Two magazines of component trays, about 30 kg together, hang on a bought ball screw actuator in a placement machine. This part holds the actuator upright.

Heights are from the bed; depths from the actuator's rear face.
- The actuator is 60 mm wide, from height 240 to 540. Its four M5 screws come through from the front, 30 mm apart, at heights 250 and 525.
- Above 540 its motor reaches 25 mm behind the rear face.
- The load's centre is 60 mm in front of the rear face.
- A 10 mm mild steel foot plate lies on the bed under this part. The cabinet's back is 163 mm behind.
- The yoke that carries the magazines moves up and down astride this part, in a notch 80 mm wide.
- The pallets' front edges, 230 mm in front, must meet fixed tracks within 0.5 mm; keep this part's share under 0.1 mm.

One per machine: 200 a year.

Pallet height decides this part, not strength. A 60 × 60 × 5 mm box tube with rounded corners has about 523,000 mm⁴. The 300 N load hangs 90 mm ahead of the tube's axis, so the moment is 27 N m. Over 528 mm the tube then tilts by 0.00013 rad, which is 0.03 mm at the pallets' front. The stress is under 2 MPa.

The tube is as wide as the actuator and leaves 10 mm to the yoke on each side. The actuator's rear face lies on a flat 45 mm wide between the tube's rounded corners. It ends 538 mm above the bed, 2 mm below the motor, which hangs out over the tube's top; a taller one would hit it.

It is sawn from S235 stock, square at both ends, and welded to the foot plate. That alone doesn't hold the pallets' height: a cut 0.2 mm out of square across the 60 mm tube leans it by 0.0033 rad, which is 0.9 mm at the pallets' front, and welding can add to it. So the foot plate must be shimmed on the bed until the front edges of both magazines' pallets stand level with the tracks within 0.1 mm. Four M5 threads go straight into the 5 mm front wall, one diameter of engagement, so no nuts are needed inside the tube.

CAD program (CadQuery, mm):

```python
"""Pillar. The bed is at z = 690, the actuator's rear face at y = 1395; the front looks toward -y."""

import cadquery as cq

BED_TOP = 690
HOIST = 60
HOIST_Y = (1350, 1360, 1395)
HOIST_Z = (930, 1230)
HOIST_SCREWS = [(x, z) for x in (-15, 15) for z in (HOIST_Z[0] + 10, HOIST_Z[1] - 15)]
PILLAR_WALL, PILLAR_FOOT_T = 5, 10


def box_tube(size, wall, height):
    outer = cq.Workplane("XY").rect(size, size).extrude(height).edges("|Z").fillet(1.5 * wall)
    bore = cq.Workplane("XY").rect(size - 2 * wall, size - 2 * wall).extrude(height).edges("|Z").fillet(0.5 * wall)
    return outer.cut(bore)


bottom = BED_TOP + PILLAR_FOOT_T
pillar = box_tube(HOIST, PILLAR_WALL, HOIST_Z[1] - 2 - bottom).translate((0, HOIST_Y[2] + HOIST / 2, bottom))

screw_holes = (
    cq.Workplane("XZ", origin=(0, HOIST_Y[2], 0))
    .pushPoints(HOIST_SCREWS)
    .circle(5 / 2)
    .extrude(-PILLAR_WALL)
)

result = pillar.cut(screw_holes)
```
